Householders screw this piece to a brick or timber wall, then hang a 450 g lamp on it without tools. Datum: the lowest point of the lamp's tongue when hung, y up. The tongue is 42 mm long, 30 mm wide at the bottom and 10° wider on each side going up, and 3 to 4.4 mm thick. From it a springy tail, 12 mm wide, hangs 31 mm down; its front is 4.5 mm off the bracket's face and carries a catch 1.2 mm high, with a square upper edge at y = -20.8. The fixings are 4 x 40 mm countersunk screws with 8 mm heads, in 6 mm plugs. A knock of 35 N in any direction can hit the lamp 146 mm to one side or 230 mm out from the wall, and must not unhook it. It stays in the weather; 200,000 a year.

A downward knock levers the plate about its lower edge: 35 x 230 / 48 = 168 N, shared by two upper screws. They stand 66 mm apart on a plate of 82 x 62 x 3.5 mm. A third screw sits behind the tongue, its head sunk below the face so that the tongue slides past.

Two rails follow the tongue's taper for 37 mm, and their hooks reach 5 mm over it. The tongue drops in with 6.5 mm to spare on each side and wedges tight. A bridge 4 mm wide lies 0.8 mm above the catch and overlaps it by 1.1 mm, so an upward knock is stopped.

It is moulded in ASA for the weather. Windows through the plate, under the hooks and the bridge, let two plain mould halves form them without slides.

The model, in CadQuery:

```python
"""Wall bracket. Its back lies on z = 0; the tip of the lamp's tongue slides down to y = 0."""

import math
import cadquery as cq

WALL = 2
DRAFT = 1
PLAY = 0.2
SHELL_DRAFT = 3
LIP = 1
HUMP_R = 5
SLIDE_H, SLIDE_W, SLIDE_ANGLE, SLIDE_T = 42, 30, 10, (3, 4.4)  # the tongue: its width at the tip, its thickness at tip and top
TAIL_W = 12
TAIL_T = 1.8
TAIL_GAP = 2.7
BRACKET, BRACKET_Y, BRACKET_T, BRIDGE_Y, BRIDGE_L = (82, 62), 9, 3.5, -20, 4
RAIL_T, RAIL_L, HOOK_W = 3, 37, 5
WALL_SCREWS = [(-33, 26), (33, 26), (0, 8)]  # 4 x 40 countersunk screws in 6 mm plugs
WALL_HOLE_D = 4.4
WALL_HEAD_D = 8


def level(z):
    return cq.Workplane("XY", origin=(0, 0, z))


def tan(angle):
    return math.tan(math.radians(angle))


def slide_edge(y):
    """Half the tongue's width, y above its tip."""
    return SLIDE_W / 2 + y * tan(SLIDE_ANGLE)


def slide_front(y):
    """The tongue's thickness, y above its tip."""
    return SLIDE_T[0] + (SLIDE_T[1] - SLIDE_T[0]) * y / SLIDE_H


def slide_strips(z, low, high, inner, outer, height):
    """A drafted strip along each edge of the tongue, from inner to outer beside that edge."""
    return (
        level(z)
        .polyline([
            (slide_edge(low) + inner, low),
            (slide_edge(low) + outer, low),
            (slide_edge(high) + outer, high),
            (slide_edge(high) + inner, high),
        ])
        .close()
        .extrude(height, taper=DRAFT)
        .mirror("YZ", union=True)
    )


def rail_windows():
    """Open the bracket under its hooks and its bridge, so that it needs no slide."""
    height = BRACKET_T + SLIDE_T[1]
    under_slide = (
        cq.Workplane("YZ")
        .polyline([(-SLIDE_H, 0), (SLIDE_H, 0), *[(y, BRACKET_T + slide_front(y)) for y in (SLIDE_H, -SLIDE_H)]])
        .close()
        .extrude(BRACKET[0], both=True)
    )
    under_bridge = (
        cq.Workplane("XY", origin=(0, BRIDGE_Y, 0))
        .rect(TAIL_W + 2 * WALL, 2 * BRIDGE_L + LIP)
        .extrude(BRACKET_T + TAIL_GAP + TAIL_T + PLAY / 2, taper=DRAFT)
    )
    return (
        slide_strips(0, -LIP, RAIL_L + 2 * PLAY, -HOOK_W - 2 * PLAY, height * tan(DRAFT), height)
        .intersect(under_slide)
        .union(under_bridge)
    )


plate = (
    cq.Workplane("XY", origin=(0, BRACKET_Y, 0))
    .placeSketch(cq.Sketch().rect(*BRACKET).vertices().fillet(HUMP_R))
    .extrude(BRACKET_T, taper=SHELL_DRAFT)
)

rail_height = SLIDE_T[1] + RAIL_T - LIP / 2
rails = slide_strips(BRACKET_T, 0, RAIL_L, -HOOK_W, RAIL_T, rail_height)
bridge = (
    cq.Workplane("XY", origin=(0, BRIDGE_Y + BRIDGE_L / 2, BRACKET_T))
    .rect(TAIL_W + 2 * WALL + 2 * RAIL_T, BRIDGE_L)
    .extrude(rail_height, taper=DRAFT)
)

result = (
    plate.union(rails)
    .union(bridge)
    .cut(rail_windows())
    .copyWorkplane(level(BRACKET_T))
    .pushPoints(WALL_SCREWS)
    .cskHole(WALL_HOLE_D, WALL_HEAD_D + 2 * PLAY, 90)
)
```
